Lamps on a server's backplane show the state of two stacked drives, but the technician stands at the other end of the drive bay. This part brings each drive's light to the bay's mouth. Take x from the bay's middle, y back from the rack-post face and z from the underside of the steel roof, to which the part is fixed. The lamps, less than 1 mm high, are on the board's face at y = 113, close under the roof at x = 23.5 and 28.5; the mouth is at y = -3. A steel strip under the roof ends at x = 21, and guide lips begin at x = 32. Carriers slide past below z = -2.8 at the mouth and below z = -4.2 behind y = 8. The part carries no load and sits in room air of up to 35 °C. Yearly need: 40,000.

Two separate light paths are needed in a slot 11 mm wide and under 3 mm high. I use two straight bars, each 2.6 mm wide and 2 mm high, moulded together in clear flame-retardant polycarbonate. They run from the mouth to y = 111.9, which leaves 1.1 mm for the lamps.

The last 3 mm of each bar deepens from 2 to 3 mm, so that the end face catches more of the lamp's light. The carrier's high front never gets that far back, so there is room.

Two bridges, 12 mm long and 1.2 mm thick, make the bars one piece to handle and glue. Light can leak across a bridge, so there are only two and they are thinner than the bars. The top is flat from end to end: it is the mould's parting face. Glue goes only on the tops of the two bridges, each 2.4 mm by 12 mm between the bars, which is enough for a part without load. The bars' own tops stay dry: they keep their light only where air lies against them, and glue would let much of it out into the steel.

All upright faces have 1° of draft, narrowing towards the underside; without it the bars' polished sides would scuff as they leave the mould. It takes at most 0.05 mm off each face, and the widths and lengths given here are those at the top.

CAD program (CadQuery, mm):

```python
"""Light guide."""

import cadquery as cq

MOUTH = -3
BACKPLANE_Y = 113
LIGHT_BARS = (23.5, 28.5)
LIGHT_BAR = (2.6, 2)
LIGHT_WEBS = (30, 85)
DRAFT = 1  # degrees, on all upright faces; the mould parts at the top, z = 0

(width, height), end = LIGHT_BAR, BACKPLANE_Y - 1.1

# webs between the two bars
guide = (
    cq.Workplane("XY")
    .pushPoints([(sum(LIGHT_BARS) / 2, y) for y in LIGHT_WEBS])
    .rect(LIGHT_BARS[1] - LIGHT_BARS[0], 12)
    .extrude(-1.2, taper=DRAFT)
)

for x in LIGHT_BARS:
    bar = (
        cq.Workplane("XY", origin=(x, (MOUTH + end) / 2, 0))
        .rect(width, end - MOUTH)
        .extrude(-height - 1, taper=DRAFT)
    )
    # cut away below the underside, which slopes down over the last 3 mm
    below = (
        cq.Workplane("YZ", origin=(x, 0, 0))
        .polyline([(MOUTH - 1, -height), (end - 3, -height), (end, -height - 1), (end, -height - 2), (MOUTH - 1, -height - 2)])
        .close()
        .extrude(width, both=True)
    )
    guide = guide.union(bar.cut(below))

result = guide
```
